Three AAA cells, 35 g in all, lie in the back of a toy's hand-held transmitter, and this door keeps them in; it may open only with a screwdriver, and the screw must stay with it. From the case's outer face at the bay's centre, the seat is 54 x 35.4 mm and 1.5 mm deep, and the largest cells come to 1.55 mm below the face. On one long side a 6.8 mm wide lobe centred 20.5 mm out has a pocket 2.9 mm deep over the screw's pilot. On the opposite side two windows, 6.6 mm wide and 12 mm either side of the middle, open behind the case's edge, which is 1.3 mm thick there, and run 2.1 mm past the seat. The screw is 2 x 10 with a 3.8 mm head and a neck 1.4 mm thick and 5 mm long. The line fits 200,000 doors a year by hand.

One screw is the least that still demands a tool, so the other side has to hold without one. Two tabs, 6 mm wide and 1.1 mm thick, reach 1.3 mm past the door's edge and hook behind the case.

The plate is 1.5 mm thick, flush with the back and 0.05 mm clear of the largest cells. It is 0.2 mm smaller than its seat all round.

The screw's ear is a boss that stands on the pocket's floor, so tightening doesn't bend the plate. The head sinks 1.7 mm into a 4.2 mm counterbore and bears on 1.2 mm of plastic. The hole is 1.7 mm: the 2 mm thread cuts its way through once, then the 1.4 mm neck turns freely and the thread can't drop back.

The door is moulded in ABS. It parts at its inner face, with the tabs and boss on one side and the counterbore on the other.

The model, in build123d:

```python
"""Cell door. The case's outer face is z = -27.7, the bay's centre is x = 0, y = -6.5, and z points into the case."""

from math import radians, tan
from build123d import *

DRAFT = 0.6
LEAN = tan(radians(DRAFT))
FOOTED = (Align.CENTER, Align.CENTER, Align.MIN)
BACK_Z = -27.7
PLAY = 0.2
AAA_Y = -6.5
BOX_SIZE = (52, 33.4)
DOOR_T, DOOR_LEDGE, DOOR_TAB_X, DOOR_TAB_W, DOOR_SCREW_Y, EAR_D, EAR_Z = 1.5, 1, 12, 6, 14, 6.4, -24.8
DOOR_Z = BACK_Z + DOOR_T
DOOR_HOLE_D = 1.7
DOOR_SEAT_Z = EAR_Z - 1.2


def level(z):
    return Plane.XY.offset(z)


def pillar(d, start, end):
    """A drafted boss or core pin from the height start to the height end, where it is d across."""
    wide = d / 2 + abs(end - start) * LEAN
    with BuildPart() as pin:
        with Locations((0, 0, min(start, end))):
            Cone(*((wide, d / 2) if start < end else (d / 2, wide)), abs(end - start), align=FOOTED)
    return pin.part


def door_plan(grow):
    with BuildSketch() as plan:
        with Locations((0, AAA_Y)):
            RectangleRounded(BOX_SIZE[0] + 2 * (DOOR_LEDGE + grow), BOX_SIZE[1] + 2 * (DOOR_LEDGE + grow), 1.5 + grow)
        with Locations((0, DOOR_SCREW_Y)):
            Circle(EAR_D / 2 + PLAY + grow)
            Rectangle(EAR_D + 2 * (PLAY + grow), 5, align=(Align.CENTER, Align.MAX))
    return plan.sketch


edge = AAA_Y - BOX_SIZE[1] / 2 - DOOR_LEDGE
with BuildPart() as door:
    extrude(level(BACK_Z) * door_plan(-PLAY), DOOR_T)
    with Locations(*[(s * DOOR_TAB_X, edge + 0.2, DOOR_Z) for s in (-1, 1)]):
        Box(DOOR_TAB_W, 2.6, 1.1, align=FOOTED)
    with Locations((0, DOOR_SCREW_Y)):
        add(pillar(EAR_D - 0.1, DOOR_Z, EAR_Z))
        with Locations(level(BACK_Z).reverse()):
            CounterBoreHole(DOOR_HOLE_D / 2, 2.1, DOOR_SEAT_Z - BACK_Z)

result = door.part
```
